- Housing that swivels on a column's top and carries a spring balancer behind it.
- Datum: swivel axis, underside z = 0, x forward, y to the left.
- Swivel: a metal bush, 24.95 mm across, from z = 7.5 to 159, held by one M4 screw at z = 83.25 from behind.
- Balancer: a disc 152 mm across from y = -22 to 23, centred at x = -99.5, z = 73. It hangs by a lug on a 10 mm long sleeve at y = -5, x = -62, z = 153, on an M6 screw. An M5 countersunk screw steadies it at x = -33.5, z = 73 from the left.
- Keep clear its adjuster: y below -22, behind x = -56, under z = 115.
- Rope guide: a 17.8 mm plunger from below at x = -34.5, y = -6.5, reaching z = 16 and rising 4. An M4 screw tip at z = 11 holds it. The finished rope must enter sideways.
- Loads: balancer under 2 kg, rope pull up to 58 N. A rope eye that slips with the arm up strikes the guide with 2 J; a rubber sleeve, 24 mm across, passes up to 1.4 kN into the underside round the guide's bore.
- 150 a year; no money for moulds.

Working loads are small and the shape is deep, so it is milled from acetal plate, which is light and cuts fast. No mould is needed. A slipped eye's 1.4 kN spreads over about 160 mm² round the guide's bore: 9 MPa, where acetal yields above 60.

The bush fills a 25 mm bore, with a 3 mm lip above it. It carries the swivel loads, so the acetal round it can be 2.5 mm thin toward the balancer.

Behind it, a 46 mm wide room takes the balancer between two 5 mm cheeks. Two ears reach back at the top, above the adjuster. The 15 mm roof has a 10.1 mm slot for the lug, and the M6 screw crosses it from one cheek to a thread in the other side. The far cheek is countersunk for the steadying screw.

A 52 mm radius in the room's lower corner leaves about 19 mm of floor at the rope guide's centre, so its 18 mm bore has length to slide in. A 3 mm slit from behind lets the rope in.

The model, in CadQuery:

```python
"""Head."""

from math import cos, radians, sin, tan
import cadquery as cq

CLEAR = {3: 3.4, 4: 4.5, 5: 5.5, 6: 6.6, 8: 9.0}
CBORE = {3: (6, 3.5), 4: (8, 4.4), 5: (9.5, 5.4), 6: (11, 6.5), 8: (14, 9)}
LEAD_IN = 0.5
DRILL_POINT = tan(radians(31))  # height of a 118 degree point over its radius
HEAD_Z, HEAD_H, HEAD_W, HEAD_EDGE = 704, 162, 56, 2
HEAD_FRONT, HEAD_BACK = 15, -50
NOSE_FLAT, NOSE_CORNER, NOSE_BLEND = 20, 4, 20  # a flat front, and a 45 degree facet blended into each cheek
NOSE_KNEE = HEAD_FRONT - (HEAD_W - NOSE_FLAT) / 2
NOSE_X = NOSE_KNEE - NOSE_BLEND * tan(radians(45 / 2))  # where the cheeks end
EAR_KNEE, EAR_X, EAR_TOP, EAR_UNDER, EAR_ROOT = -66, -100, 154, 145, 120.5
HEAD_OUTLINE = [(HEAD_FRONT, 0, 0), (HEAD_FRONT, HEAD_H, 0), (EAR_KNEE, HEAD_H, 30), (EAR_X, EAR_TOP, 5),
                (EAR_X, EAR_UNDER, 6), (HEAD_BACK, EAR_ROOT, 11), (HEAD_BACK, 0, 4)]  # x, z, corner radius
FORK_W, ROOF_END = 46, -78
POCKET_X, POCKET_FLOOR, POCKET_ROOF, POCKET_CORNER = -15, 8, 147, 52
LUG_SLOT_W, LUG_SLOT_END = 10.1, -48
SLOT_CORNER = 3.5  # the cutter's radius stays in the fork's corners
HEAD_BORE, HEAD_LIP_D, HEAD_LIP = 25, 16, 3
GUIDE_AT = (-34.5, -6.5)
GUIDE_SEAT = 18
ROPE_WAY_DEPTH = 32
GUIDE_WAIST = (3, 13)
GUIDE_SCREW_Z, GUIDE_SCREW_SINK = GUIDE_WAIST[1] - 4 / 2, 7  # the guide hangs on this screw's tip by its waist
SLIT_W, SLIT_DEPTH = 3, 14.5  # lets the finished rope in from behind
HEAD_BUSH_Z = 7.5
HEAD_BUSH_L = HEAD_H - HEAD_LIP - HEAD_BUSH_Z
BUSH_SCREW_Z = HEAD_BUSH_Z + HEAD_BUSH_L / 2
BALANCER_X, BALANCER_Z = -99.5, 777
JOINT_Z = 1
LUG_R = 88.5
LUG_ANGLE = 65
LUG_T = 8
STAY_R = 66
STAY_SINK = 11.2


def polar(r, angle):
    return r * cos(radians(angle)), r * sin(radians(angle))


PIN_X, PIN_Z = BALANCER_X + polar(LUG_R, LUG_ANGLE)[0], BALANCER_Z + polar(LUG_R, LUG_ANGLE)[1]
LUG_Y = -JOINT_Z - LUG_T / 2


def outline(points):
    """A sketch through (u, v) or (u, v, corner radius)."""
    sketch = cq.Sketch().polygon([p[:2] for p in points + points[:1]])
    for p in points:
        if len(p) > 2 and p[2]:
            sketch = sketch.reset().vertices(cq.NearestToPointSelector((p[0], p[1], 0))).fillet(p[2])
    return sketch.reset()


def turned(points):
    """Half a section through (radius, z), revolved about z."""
    return cq.Workplane("XZ").polyline(points).close().revolve(360, (0, 0), (0, 1))


def drilled(d, depth, sink=0):
    """A blind hole down from z = 0 with its drill point."""
    r = d / 2
    mouth = [(sink / 2, 0), (r, (d - sink) / 2)] if sink else [(r, 0)]
    return turned([(0, 0), *mouth, (r, -depth), (0, -depth - r * DRILL_POINT)])


HEAD_POCKET = [(2 * EAR_X, POCKET_FLOOR), (POCKET_X, POCKET_FLOOR, POCKET_CORNER), (POCKET_X, POCKET_ROOF, POCKET_CORNER), (2 * EAR_X, POCKET_ROOF)]
FORK_GAP = [(2 * EAR_X, -FORK_W / 2), (ROOF_END, -FORK_W / 2, SLOT_CORNER), (ROOF_END, LUG_Y - LUG_SLOT_W / 2),
            (LUG_SLOT_END, LUG_Y - LUG_SLOT_W / 2, SLOT_CORNER), (LUG_SLOT_END, LUG_Y + LUG_SLOT_W / 2, SLOT_CORNER),
            (ROOF_END, LUG_Y + LUG_SLOT_W / 2), (ROOF_END, FORK_W / 2, SLOT_CORNER), (2 * EAR_X, FORK_W / 2)]
LUG_SLOT_FLOOR = POCKET_ROOF - 5
NOSE = [(NOSE_KNEE, HEAD_W / 2, NOSE_BLEND), (HEAD_FRONT, NOSE_FLAT / 2, NOSE_CORNER), (HEAD_FRONT, -NOSE_FLAT / 2, NOSE_CORNER), (NOSE_KNEE, -HEAD_W / 2, NOSE_BLEND)]
PIN_THREAD_END = 21  # y at which the M6 thread opens into a clearance hole

half, c = HEAD_W / 2, LEAD_IN

nose = cq.Workplane("XY").placeSketch(outline([(2 * EAR_X, half), *NOSE, (2 * EAR_X, -half)])).extrude(HEAD_H)
head = (
    cq.Workplane("XZ", origin=(0, half, 0))
    .placeSketch(outline(HEAD_OUTLINE))
    .extrude(HEAD_W)
    .intersect(nose)
)
head = (
    head.edges()
    .filter(lambda e: abs(e.positionAt(0.5).y) > half - 0.01 or e.positionAt(0.5).x > NOSE_X + 1)
    .filter(lambda e: e.positionAt(0.5).x < NOSE_X - 1 or abs(e.tangentAt(0.5).z) < 0.01)
    .fillet(HEAD_EDGE)
)

pocket = cq.Workplane("XZ", origin=(0, FORK_W / 2, 0)).placeSketch(outline(HEAD_POCKET)).extrude(FORK_W)
fork_gap = cq.Workplane("XY", origin=(0, 0, LUG_SLOT_FLOOR)).placeSketch(outline(FORK_GAP)).extrude(HEAD_H)
bore = turned([(0, 0), (HEAD_BORE / 2 + c, 0), (HEAD_BORE / 2, c), (HEAD_BORE / 2, HEAD_H - HEAD_LIP), (HEAD_LIP_D / 2, HEAD_H - HEAD_LIP),
               (HEAD_LIP_D / 2, HEAD_H - c), (HEAD_LIP_D / 2 + c, HEAD_H), (0, HEAD_H)])
head = head.cut(pocket).cut(fork_gap).cut(bore)

bush_screw = drilled(CLEAR[4], -POCKET_X).rotate((0, 0, 0), (0, 1, 0), -90).translate((POCKET_X, 0, BUSH_SCREW_Z))
guide_seat = (
    drilled(GUIDE_SEAT, ROPE_WAY_DEPTH, sink=GUIDE_SEAT + 2 * c)
    .rotate((0, 0, 0), (1, 0, 0), 180)
    .translate((*GUIDE_AT, 0))
)
slit = (
    cq.Workplane("XY")
    .box(-HEAD_BACK, SLIT_W, SLIT_DEPTH, centered=(False, True, False))
    .translate((GUIDE_AT[0] + HEAD_BACK, GUIDE_AT[1], 0))
)
head = head.cut(bush_screw).cut(guide_seat).cut(slit)

head = (
    head.copyWorkplane(cq.Workplane("ZX", origin=(0, half, 0)))
    .pushPoints([(GUIDE_SCREW_Z, GUIDE_AT[0])])
    .cboreHole(4, CBORE[4][0], GUIDE_SCREW_SINK, half - GUIDE_AT[1])  # M4
)
head = (
    head.copyWorkplane(cq.Workplane("XZ", origin=(0, -half, 0)))
    .pushPoints([(PIN_X, PIN_Z - HEAD_Z)])
    .cboreHole(CLEAR[6], CBORE[6][0], CBORE[6][1], half + LUG_Y)
    .pushPoints([(PIN_X, PIN_Z - HEAD_Z)])
    .hole(6)  # M6
)
pin_clearance = (
    drilled(CLEAR[6], half - PIN_THREAD_END)
    .rotate((0, 0, 0), (1, 0, 0), -90)
    .translate((PIN_X, half, PIN_Z - HEAD_Z))
)
head = (
    head.cut(pin_clearance)
    .copyWorkplane(cq.Workplane("ZX", origin=(0, half, 0)))
    .pushPoints([(BALANCER_Z - HEAD_Z, BALANCER_X + STAY_R)])
    .cskHole(CLEAR[5], STAY_SINK, 90, half - FORK_W / 2)  # stay screw
)

result = head
```
